Dealers open this lid to reach the control board of an outdoor actuator, then close it again to IP65. It also carries the cable's entry. 3,000 are needed a year.

Datum: rod axis, x across, y up; z = 0 at the housing's front face.

- The housing's outline there is 72.3 mm wide, with its top at y 108.1 and 18.6 mm corners. Below, it straddles the guide tube: its feet reach down to y 19.4 and stand 26.1 mm to either side of the axis, and the underside between them lies at y 26.1, with 5.4 mm corners where it meets the feet and an arch of 28.6 mm radius in the middle.
- The room behind has walls 2.5 mm in from that outline, and a floor at y 29, which is arched at 31.5 mm radius in the middle and drops to y 26.7 beyond x ±26.
- Tapped M4 holes at (±28, 100) and (±30.5, 22.3). The upper two stand in bosses of 4.4 mm radius that reach into the room.
- A moulded bead, 1 mm wide and 2 mm high, runs 1 mm outside the room.
- An M16x1.5 cable gland, 19 mm across flats with an 8 mm stub, at (13, 43).
- Plugs inside end 4 mm behind z = 0, and the cable's cores loop there.

The lid is a shallow shell with a lip, recesses and a threaded boss. Die casting in A380 forms all but the joint face, groove and holes.

It stands 7.5 mm proud and is hollowed to a 3 mm wall, which gives the cores room to loop in front of the plugs. Round the gland a 25 mm boss keeps the full 7.5 mm, so the M16x1.5 thread has five turns; a bare 3 mm wall would give two.

The screw heads sit in recesses on 4 mm of metal. A 2 mm lip enters the room with 0.3 mm of play, so the lid finds its place before the screws go in.

The bead lies in a milled groove 1.5 x 1.5 mm. Its 2 mm height is squeezed by 25%, and the faces then meet metal to metal, so a dealer can't crush it.

The part in CadQuery (millimetres):

```python
"""Motor lid."""

import math
import cadquery as cq

GROOVE_W = 1.5
GROOVE_DEPTH = 1.5
GROOVE_OUT = 1  # from the edge of the room to the middle of its groove
STOCK = 0.5  # on cast faces that are machined
CLEAR = {3: 3.2, 4: 4.3, 5: 5.5}
TUBE_HALF = 24.5
TUBE_BELLY = 27
HALF_W, BOX_TOP, BOX_LOW, BOX_CORNER = 37.5, 109.5, 18, 20
SADDLE_GAP = 0.2
LONG_DRAFT = 0.5
DRAFT = 1.5
BOSS_DRAFT = 3
FLOOR_UP = 29
FLOOR_ARCH = 31.5
GUTTER_UP = 26.7
GUTTER_FROM = 22
RIM, ROOM_CORNER = 2.5, 2.6  # width of the joint faces
LID_SCREWS = [(s * x, y) for x, y in ((28, 100), (30.5, 22.3)) for s in (1, -1)]
BOSS_R = 4.4
LID_BASE, LID_RAISED, LID_NOTCH, LID_LIP, LIP_PLAY = 4, 3.5, 5.6, 2, 0.3
GLAND_AT = (13, 43)
GLAND_THREAD = 16
LID_SCOOP, LID_SCOOP_OFF = 9, 1.5  # round recesses of the upper screws
LID_WALL, LIP_W = 3, 1.5
X_PARTING = 371
X_MOUTH = 215


def slope(length, angle):
    return length * math.tan(math.radians(angle))


def leg(hypotenuse, other):
    return math.sqrt(hypotenuse**2 - other**2)


SCOOP_AT = (LID_SCREWS[0][0] + LID_SCOOP_OFF, LID_SCREWS[0][1] + LID_SCOOP_OFF)  # the right one
MOUTH_INSET = slope(X_PARTING - X_MOUTH, LONG_DRAFT) + RIM
UP = cq.Vector(0, 0, 1)


# An outline is a list of its rounds (x, y, radius), anticlockwise, joined by
# their tangents. The radius of a hollow round is negative.


def drawn_in(outline, inset):
    return [(x, y, r - inset) for x, y, r in outline]


def turns(outline):
    """The direction of the outward normal where each round starts, and the angle it turns by."""
    ends = []
    for (x, y, r), (x2, y2, r2) in zip(outline, outline[1:] + outline[:1]):
        lean = (r - r2) / math.dist((x, y), (x2, y2))
        ends.append(math.atan2(y2 - y, x2 - x) - math.acos(round(lean, 12)))
    return [
        (a, math.copysign((b - a if r > 0 else a - b) % math.tau, r))
        for (_, _, r), a, b in zip(outline, ends[-1:] + ends[:-1], ends)
    ]


def arcs(outline):
    """Start, middle and end of each round."""
    return [
        [(x + r * math.cos(t), y + r * math.sin(t)) for t in (a, a + turn / 2, a + turn)]
        for (x, y, r), (a, turn) in zip(outline, turns(outline))
    ]


def level(outline, z=0, inset=0):
    """The outline at height z, drawn in all round by inset; its arcs stay true arcs."""
    rounds = arcs(drawn_in(outline, inset))
    here = rounds[-1][-1]
    path = cq.Workplane("XY", origin=(0, 0, z)).moveTo(*here)
    for start, middle, end in rounds:
        if math.dist(here, start) > 1e-6:
            path = path.lineTo(*start)
        path = path.threePointArc(middle, end)
        here = end
    return path.close()


def drafted(outline, z, length, angle):
    """The outline extruded up or down by length, its sides leaning in by the draft angle."""
    ends = [(z, outline), (z + length, drawn_in(outline, slope(abs(length), angle)))]
    (low, bottom), (high, top) = sorted(ends)
    faces = [cq.Face.makeFromWires(level(o, h).val()) for h, o in ends]
    # conical rounds
    for (x, y, r), (_, _, r2), (start, turn) in zip(bottom, top, turns(outline)):
        first = min(start, start + turn) + (math.pi if r < 0 else 0)
        cone = cq.Solid.makeCone(
            abs(r), abs(r2), high - low, cq.Vector(x, y, low), UP, math.degrees(abs(turn))
        ).rotate(cq.Vector(x, y, 0), cq.Vector(x, y, 1), math.degrees(first))
        faces += [f for f in cone.Faces() if f.geomType() == "CONE"]
    # flat sides
    lower, upper = arcs(bottom), arcs(top)
    for i in range(len(outline)):
        a, b = lower[i - 1][-1], lower[i][0]
        c, d = upper[i][0], upper[i - 1][-1]
        if math.dist(a, b) > 1e-6:
            side = [cq.Vector(*a, low), cq.Vector(*b, low), cq.Vector(*c, high), cq.Vector(*d, high)]
            faces.append(cq.Face.makeFromWires(cq.Wire.makePolygon(side, close=True)))
    return cq.Workplane(obj=cq.Solid.makeSolid(cq.Shell.makeShell(faces)))


def seat(d, depth, mouth):
    """A flat-bottomed bore down from z = 0, with its lead-in."""
    r = d / 2
    return (
        cq.Workplane("XZ")
        .polyline([(0, -depth), (r, -depth), (r, -mouth), (r + mouth, 0), (0, 0)])
        .close()
        .revolve(360, (0, 0, 0), (0, 1, 0))
    )


def between(a, b, r):
    """The round of radius r on the corner where round a runs into round b."""
    from_a, from_b = abs(a[2] - r), abs(b[2] - r)
    reach = math.dist(a[:2], b[:2])
    way = math.atan2(b[1] - a[1], b[0] - a[0])
    way -= math.acos((reach**2 + from_a**2 - from_b**2) / (2 * reach * from_a))
    return (a[0] + from_a * math.cos(way), a[1] + from_a * math.sin(way), r)


def both_sides(right):
    return right + [(-x, y, r) for x, y, r in reversed(right)]


def box_outline():
    """The motor box, which straddles the tube."""
    saddle, belly, r = TUBE_HALF + SADDLE_GAP, TUBE_BELLY + SADDLE_GAP, 2.2
    return [(0, 0, -belly)] + both_sides([
        (leg(belly + r, saddle + r), saddle + r, r),
        (saddle - 4, saddle - 4, -4),
        (saddle + r, BOX_LOW + r, r),
        (HALF_W - r, BOX_LOW + r, r),
        (HALF_W - BOX_CORNER, BOX_TOP - BOX_CORNER, BOX_CORNER),
    ])


def lid_outline():
    return drawn_in(box_outline(), slope(X_PARTING - X_MOUTH, LONG_DRAFT))


def mouth_outline():
    """The motor room where the lid closes it."""
    side, r = HALF_W - MOUTH_INSET, ROOM_CORNER
    back = r * math.tan(math.atan2(FLOOR_UP - GUTTER_UP, 4) / 2)
    corner = (HALF_W - BOX_CORNER, BOX_TOP - BOX_CORNER, BOX_CORNER - MOUTH_INSET)
    boss = (*LID_SCREWS[0], -BOSS_R)
    return [(0, 0, -FLOOR_ARCH)] + both_sides([
        (leg(FLOOR_ARCH + r, FLOOR_UP + r), FLOOR_UP + r, r),
        (GUTTER_FROM - back, FLOOR_UP - r, -r),
        (GUTTER_FROM + 4 + back, GUTTER_UP + r, r),
        (side - r, GUTTER_UP + r, r),
        corner,
        between(corner, boss, r),
        boss,
        between(boss, corner, r),
        corner,
    ])


def notch(screw, r):
    """A rounded corner about a lower right screw, open away from the middle."""
    x, y = screw
    return [(x, y - 2 * r, r), (x + 2 * r, y - 2 * r, r), (x + 2 * r, y, r), (x, y, r)]


def band(room, width):
    """A band along the middle of the gasket groove that runs round a room."""
    outer = level(room, inset=-GROOVE_OUT - width / 2).extrude(GROOVE_DEPTH)
    return outer.cut(level(room, inset=-GROOVE_OUT + width / 2).extrude(GROOVE_DEPTH))


def lid_room():
    """The hollow behind the lid, with the gland's boss"""
    face, inset = LID_BASE + LID_RAISED, MOUTH_INSET + LIP_PLAY + LIP_W
    side, top, low = HALF_W - inset, BOX_TOP - inset, FLOOR_UP + LIP_PLAY + LIP_W
    arch, scoop, r = FLOOR_ARCH + LIP_PLAY + LIP_W, LID_SCOOP + LID_WALL, 1.5
    x, y = SCOOP_AT
    hollow = [(0, 0, -arch)] + both_sides([
        (leg(arch + r, low + r), low + r, r),
        (side - r, low + r, r),
        (side - r, y - leg(scoop + r, side - r - x), r),
        (x, y, -scoop),
        (x - leg(scoop + r, top - r - y), top - r, r),
    ])
    boss_r, boss_h = (GLAND_THREAD + 9) / 2, face - LID_WALL
    boss = cq.Solid.makeCone(boss_r - slope(boss_h, 8), boss_r, boss_h, cq.Vector(*GLAND_AT, 0), UP)
    return (
        drafted(hollow, -LID_LIP, LID_LIP + face - LID_WALL, 4)
        .faces(">Z").edges().fillet(0.5)
        .cut(cq.Workplane(obj=boss))
    )


def is_rim(edge):
    """Whether an edge is where the wall of a screw recess runs out at the side of the lid."""
    box = edge.BoundingBox()
    upright = box.zmin > LID_BASE - 0.1 and box.zlen > LID_RAISED / 2
    return upright and abs(abs(edge.Center().x) - LID_SCREWS[2][0]) > 1


def lid_casting():
    face = LID_BASE + LID_RAISED
    scoop = cq.Workplane(obj=cq.Solid.makeCone(
        LID_SCOOP, LID_SCOOP + slope(face, BOSS_DRAFT), face, cq.Vector(*SCOOP_AT, LID_BASE), UP
    ))
    foot = drafted(notch(LID_SCREWS[2], LID_NOTCH), LID_BASE, face, -BOSS_DRAFT)
    body = drafted(lid_outline(), -STOCK, face + STOCK, DRAFT)
    for recess in (scoop, foot):
        body = body.cut(recess).cut(recess.mirror("YZ"))
    body = body.edges().filter(is_rim).fillet(1.2)
    body = body.faces(">Z").edges().fillet(1)
    lip = drafted(drawn_in(mouth_outline(), LIP_PLAY), -STOCK, STOCK - LID_LIP, 8)  # lip that locates the lid
    return body.union(lip).cut(lid_room())


# joint face
joint = (
    level(lid_outline(), -STOCK, -1).extrude(STOCK)
    .cut(level(mouth_outline(), -STOCK, LIP_PLAY).extrude(STOCK))
)
# M16x1.5 for the gland
gland = seat(GLAND_THREAD, LID_BASE + LID_RAISED, 0.3).translate((*GLAND_AT, LID_BASE + LID_RAISED))
screws = (
    cq.Workplane("XY")
    .pushPoints(LID_SCREWS)
    .circle(CLEAR[4] / 2)
    .extrude(LID_BASE + LID_RAISED, both=True)
)

result = (
    lid_casting()
    .cut(joint)
    .cut(band(mouth_outline(), GROOVE_W))
    .cut(gland)
    .cut(screws)
)
```
